- A small support inside a sheet steel control cabinet. It carries equipment clear of the wall, and elsewhere serves as an anchor for cable ties.
- Wall: 3 mm steel, 2 mm on a door. No hole may go through it.
- Equipment: its back lies 25 mm from the wall. It is 3 mm thick at the fixing and is held by one M8 x 16 bolt from the front.
- Heaviest duty: a wired panel of about 25 kg on four supports, shaken each time the breaker operates.
- Cable ties must pass behind the support's face.
- Dry cabinet, painted inside.
- 4,200 a year, all alike.

One bent strip can do both jobs. I cut it by laser from 4 mm S235 and bend it to a hat 25 mm high, 40 wide and 110 long. Its two feet are welded to the wall, so nothing pierces the cabinet, and it is powder coated together with it.

The top is 44 mm across and tapped M8. Four millimetres give about three turns of thread, enough for the 60 N that each support carries of the panel. The bolt's end reaches 13 mm past the equipment, and there are 25 mm to the wall.

The hat is open at both sides. Between its legs is a window 36 wide and 21 high, through which a cable tie is threaded round the top. At 4,200 a year, bending on a press brake needs no tool of its own.

The model, in build123d:

```python
"""Standoff. The origin is the middle of the face that carries the equipment; z points away from the wall, which lies at z = -25."""

from math import acos, sin, tan
from build123d import *

STANDOFF = 25
STANDOFF_T = 4
HERE = Pos()
CUT = Mode.SUBTRACT


def corner_arc(before, corner, after):
    """Start, middle and end of a corner's radius; a chamfer is two points, and a sharp corner one."""
    p = Vector(*corner[:2])
    if len(corner) < 3:
        return [p]
    a, b = (Vector(*before[:2]) - p).normalized(), (Vector(*after[:2]) - p).normalized()
    half, r = acos(a.dot(b)) / 2, corner[2]
    if r < 0:
        return [p - a * r, p - b * r]
    return [p + a * (r / tan(half)), p + (a + b).normalized() * (r / sin(half) - r), p + b * (r / tan(half))]


def outline(points, plane=Plane.XY):
    """A closed sketch through corners (u, v), (u, v, radius) or (u, v, -chamfer)."""
    if sum(a[0] * b[1] - b[0] * a[1] for a, b in zip(points, [*points[1:], points[0]])) < 0:
        points = points[::-1]
    arcs = [corner_arc(points[k - 2], points[k - 1], points[k]) for k in range(len(points))]
    edges = []
    for arc, following in zip(arcs, [*arcs[1:], arcs[0]]):
        edges += [Edge.make_three_point_arc(*arc)] if len(arc) == 3 else [Edge.make_line(*arc)] if len(arc) == 2 else []
        edges += [Edge.make_line(arc[-1], following[0])] if (arc[-1] - following[0]).length > 1e-6 else []
    with BuildSketch(plane) as sketch:
        add(Face(Wire(edges)))
    return sketch.sketch


def strip(points, t, r, plane=Plane.XY):
    """The section of a bent sheet: one face runs through the points, the thickness lies to its left, r is the inside radius."""
    ways = [(Vector(*b[:2]) - Vector(*a[:2])).normalized() for a, b in zip(points, points[1:])]
    near, far = [], []
    for p, a, b in zip(points, [ways[0], *ways], [*ways, ways[-1]]):
        q = Vector(*p[:2]) + Vector(-a.Y - b.Y, a.X + b.X) * (t / (1 + a.dot(b)))
        bend, inside = a.cross(b).Z, p[2] if len(p) > 2 else r
        radii = [(), ()] if abs(bend) < 1e-6 else [(inside + t * (bend > 0),), (inside + t * (bend < 0),)]
        near.append((*p[:2], *radii[0]))
        far.append((q.X, q.Y, *radii[1]))
    return outline(near + far[::-1], plane)


def boss(d, z0, z1, places=(HERE,), mode=Mode.ADD):
    with Locations(*[p * Pos(0, 0, (z0 + z1) / 2) for p in places]):
        Cylinder(d / 2, abs(z1 - z0), mode=mode)


def drill(d, z0, z1, places=(HERE,)):
    boss(d, z0, z1, places, CUT)


hat = [(55, STANDOFF_T - STANDOFF), (22, STANDOFF_T - STANDOFF), (22, 0)]
with BuildPart() as piece:
    extrude(strip(hat + [(-x, z) for x, z in hat[::-1]], STANDOFF_T, STANDOFF_T, Plane.XZ), 20, both=True)
    drill(8, -STANDOFF_T, 0)

result = piece.part
```
